Behind the rear seats of a small electric aircraft, a bulkhead separates the cabin from the electrical bay. It has a service opening 400 mm wide and 460 high, which needs a removable cover on the cabin side. Six M4 rivet nuts are already set round it: from the opening's centre they stand 214 mm to each side, at heights of -210, 0 and +210 mm. Their heads are 0.8 mm proud of the bulkhead, and a foam tape fills that gap. Expect a knee or a bag to push with about 100 N; nothing stands within 10 mm behind the opening. Technicians take the cover off with a hex key. 50 a year.

This is a flat lid with a light load, so it needs no ribs or folded edge. I rout it with a carbide cutter from 4 mm phenolic laminate, which is light and doesn't conduct if it slips against a terminal during service. A laser would char the edges, and char can conduct.

It laps the opening by 27 mm all round, which makes it 454 by 514 mm. That covers the tape and leaves 13 mm from each screw's centre to the edge. The corners have a radius of 20 mm, so they don't catch clothing or chip.

Pushed in the middle with 100 N, a sheet of this size bows by roughly 5 mm, half of the free space behind. The six holes are 4.5 mm, which gives the M4 screws some room for the scatter of the rivet nuts.

The model, in CadQuery:

```python
"""Bay cover. The opening's centre is at x = 0, y = 1310, as y counts up from the ground under the aircraft."""

import cadquery as cq

PANEL = 4
HATCH_LAP = 27
HATCH_SCREW = 14
BAY_HATCH = (1310, 400, 460)
CLEARANCE = {3: 3.2, 4: 4.5, 5: 5.5, 6: 6.6, 8: 8.5, 10: 10.5, 12: 13, 16: 17}

BAY_SCREWS = [(side * (BAY_HATCH[1] / 2 + HATCH_SCREW), BAY_HATCH[0] + k * (BAY_HATCH[2] / 2 - 20)) for side in (-1, 1) for k in (-1, 0, 1)]


def make_bay_cover():
    z, width, height = BAY_HATCH
    return (
        cq.Workplane("XY")
        .center(0, z)
        .rect(width + 2 * HATCH_LAP, height + 2 * HATCH_LAP)
        .extrude(PANEL)
        .edges("|Z")
        .fillet(20)
        .cut(cq.Workplane("XY").pushPoints(BAY_SCREWS).circle(CLEARANCE[4] / 2).extrude(PANEL))
    )


result = make_bay_cover()
```
